This rotor lifts a 31 g flying toy, helped by vanes that turn the other way below it. Heights are from the hub's underside.

- Driven from below by a gear's spigot: 4.8 mm round with two flats 4 mm apart, 2.8 mm tall
- Runs on a 2 mm spindle; flanged bush, body 3 x 1.6 mm, enters from the top, with its flange seat at z 6.8
- Turns clockwise from above, 8,100 rpm in hover; 2.4 mN m, 5.8 at worst
- A pinion reaches z 0.3 between radii 5.2 and 10 mm
- Guard, turning the other way: above z 8 at radius 24 mm, z 6.2 at 34 mm, z 4.6 at 38 mm; bosses from radius 40.6 mm
- Room below to z -4 outside radius 17 mm
- Must survive fingers and furniture
- 200,000 a year

Lift costs least power with the widest disc, so the blades reach 77 mm across and leave about 2.1 mm to the guard's bosses. There are three, twisted from 36° at the root to 26° at the tip, and up to 10.6 mm wide in plan. They stay apart in plan, so a simple two-part injection mould can form them, with the core filling the space under each blade.

PA6 is tough enough for blades about 0.9 mm thick that strike things. Tip corners are rounded.

The 7 mm hub has a flatted socket, 0.05 mm clear of the spigot all round. Six small ribs in it crush as the gear is pressed in, which centres the gear without a tight mould tolerance, while the flats take the torque. The bush seat at the top is 2.95 mm, and between the two seats the bore is 2.4 mm, so that only bushes touch the spindle.

The model, in CadQuery:

```python
"""Propeller."""

import math
import cadquery as cq

LEAD_IN = 0.3
PRESS = 0.1  # a moulded seat holds 0.05 either way, so it is this much under what it grips
BUSH_PRESS = 0.05  # a bush bears on its whole bore, and is shut in between its flange's seat and a washer
SEAT_RIBS, SEAT_RIB_W, SEAT_GAP = 6, 0.2, 0.05  # crush ribs in the propeller: count, half the width of the crest, and how far the bore stands clear
POD_TOP = 26
BUSH_D = 3
BUSH_L = 1.6
FLANGE_T = 0.4
SHIM_T = 0.2
GEAR_Z = POD_TOP + 2 * FLANGE_T + SHIM_T
HUB_TOP = 36
GEAR_W = 2.2
SPIGOT_D, SPIGOT_FLATS, SPIGOT_H, FREE_BORE = 4.8, 4, 2.8, 2.4
BLADES = 3
HUB_D, HUB_Z, HUB_WAIST = 7, GEAR_Z + GEAR_W, 1.2
BLADE = [(2.6, 4.1, 3.6, 36), (8, 4.1, 6.6, 33), (15, 3.5, 9.8, 30), (22, 2.7, 10.6, 28), (30, 1.6, 9.2, 27), (38.5, 0.3, 6.6, 26)]  # radius, height, width in plan, pitch
BLADE_CAMBER, BLADE_T, BLADE_LAND, TIP_CORNER = 0.04, 1, 0.6, 1.5


def turned(*points):
    """A closed outline of (r, z) corners, revolved about z."""
    return cq.Workplane("XZ").polyline(points).close().revolve(360, (0, 0, 0), (0, 1, 0))


def camber_line(x, y, z, width, pitch, camber):
    """A blade's middle line at radius x from its low edge (y, z), as a function of the share of its width and a lift."""
    rise = abs(width) * math.tan(math.radians(pitch))
    return lambda s, lift=0: cq.Vector(x, y + s * width, z + s * rise + 4 * camber * abs(width) * s * (1 - s) + lift)


def blade_lines():
    """The blades rise clockwise, seen from above."""
    return [camber_line(x, w / 2, z - w / 2 * math.tan(math.radians(pitch)), -w, pitch, BLADE_CAMBER) for x, z, w, pitch in BLADE]


def foil(line, thick, land):
    """A cambered section with a blunt land at both edges."""
    top, under = ([line(0, k * land / 2), line(0.5, k * thick / 2), line(1, k * land / 2)] for k in (1, -1))
    return cq.Wire.assembleEdges([
        cq.Edge.makeThreePointArc(*top),
        cq.Edge.makeLine(top[2], under[2]),
        cq.Edge.makeThreePointArc(*under[::-1]),
        cq.Edge.makeLine(under[0], top[0]),
    ])


def press_seat(d, depth, lead_in):
    """The room of a round seat with its lead-in, entered at z = 0."""
    return turned((0, 0), (d / 2 + lead_in, 0), (d / 2, lead_in), (d / 2, depth), (0, depth))


def bush_seat(depth=BUSH_L + 0.1):
    return press_seat(BUSH_D - BUSH_PRESS, depth, 0.2)


def double_d(height, less=0):
    """The section by which the gear drives the propeller, extruded from z = 0."""
    r, y = (SPIGOT_D - less) / 2, (SPIGOT_FLATS - less) / 2
    x = math.sqrt(r**2 - y**2)
    return (
        cq.Workplane("XY")
        .moveTo(-x, -y)
        .lineTo(x, -y)
        .threePointArc((r, 0), (x, y))
        .lineTo(-x, y)
        .threePointArc((-r, 0), (-x, -y))
        .close()
        .extrude(height)
    )


def make_blade():
    tip = BLADE[-1][0]
    corners = (
        cq.Workplane("XY", origin=(0, 0, -5))
        .polyline([(0, -12), (tip - 1.4, -12), (tip - 1.4, -3.9), (tip - 0.1, -2.7), (tip - 0.1, 2.7), (tip - 1.4, 3.9), (tip - 1.4, 12), (0, 12)])
        .close()
        .extrude(15)
        .edges("|Z and >X")
        .fillet(TIP_CORNER)
    )
    loft = cq.Solid.makeLoft([foil(line, BLADE_T, BLADE_LAND) for line in blade_lines()])
    return cq.Workplane(obj=loft).intersect(corners)


def make_propeller():
    height = HUB_TOP - HUB_Z
    propeller = turned((0, 0), (HUB_D / 2, 0), (HUB_D / 2 + 0.05, HUB_WAIST), (HUB_D / 2 - 0.02, height - 0.5), (HUB_D / 2 - 0.5, height), (0, height))
    # The gear's socket, with crush ribs
    inside = HUB_D / 2 - 0.5
    propeller = (
        propeller.cut(double_d(SPIGOT_H + 0.2, -2 * SEAT_GAP))
        .faces("<Z")
        .edges(cq.selectors.BoxSelector((-inside, -inside, -1), (inside, inside, 1), boundingbox=True))
        .chamfer(LEAD_IN)
    )
    ribs = (
        cq.Workplane("XY", origin=(0, 0, 2 * LEAD_IN))
        .polarArray(SPIGOT_D / 2, 0, 360, SEAT_RIBS)
        .rect(1, 2 * SEAT_RIB_W)
        .extrude(SPIGOT_H + 0.2 - 2 * LEAD_IN)
        .cut(double_d(height, PRESS))
    )
    propeller = (
        propeller.union(ribs)
        .cut(cq.Workplane("XY").circle(FREE_BORE / 2).extrude(height))
        .cut(bush_seat().rotate((0, 0, 0), (1, 0, 0), 180).translate((0, 0, height)))
    )
    blade = make_blade()
    for i in range(BLADES):
        propeller = propeller.union(blade.rotate((0, 0, 0), (0, 0, 1), i * 360 / BLADES))
    return propeller


result = make_propeller()
```
